A sack lifter's jib is slewed by hand, and needs a friction face that stands still on the column while a sprung pad and a parking-brake caliper travel round it with the arm. The part lies on the upper face of a Ø150 mm spindle flange, round a Ø80 mm shaft with a 5 mm root radius, and shares the flange's eight M12 bolts on a 120 mm circle; the Ø14 mm pad presses down with 200 N at 111 mm radius to give 8 N m of drag, and the caliper is made for a 5 mm disc, bites from 102 mm radius outwards and has a throat that ends at 128 mm. It works indoors in dust, and 60 are needed a year.

The caliper fixes the thickness at 5 mm, so the part can be a flat blank, laser-cut from S355 plate with no machining. Zinc plating keeps rust off the faces that nothing rubs.

The outside diameter is 250 mm. Its rim, at 125 mm radius, fills the caliper's jaws and stays 3 mm short of the throat's end. The pad's track runs from 104 to 118 mm, well inside the rim.

The bore is not a fit on the shaft. The root radius widens the shaft to Ø90 at the flange, and a tighter bore would ride up on it and tilt the disc. Ø91 leaves 0.5 mm all round a centred disc. The bolts locate the disc through 13.5 mm holes, which leave 7.75 mm of metal to the bore. These holes also let the disc shift by 0.75 mm, which is 0.25 mm more than the gap. But the radius starts almost flat: even 0.5 mm on to it, the bore's edge would be lifted by only 0.5² / (2 × 5) = 0.025 mm, less than a laser-cut plate of this size is out of flat. So Ø91 is wide enough.

The model, in CadQuery:

```python
"""Slew disc."""

import cadquery as cq

M12_CLEAR = 13.5
SLEW_CIRCLE, SLEW_SCREWS, SLEW_SEAL = 120, 8, 80
SLEW_ROOT_R = 5
DISC_D, DISC_T, DISC_GAP = 250, 5, 0.5

result = (
    cq.Workplane("XY")
    .circle(DISC_D / 2)
    .circle(SLEW_SEAL / 2 + SLEW_ROOT_R + DISC_GAP)
    .polarArray(SLEW_CIRCLE / 2, 0, 360, SLEW_SCREWS)
    .circle(M12_CLEAR / 2)
    .extrude(DISC_T)
)
```
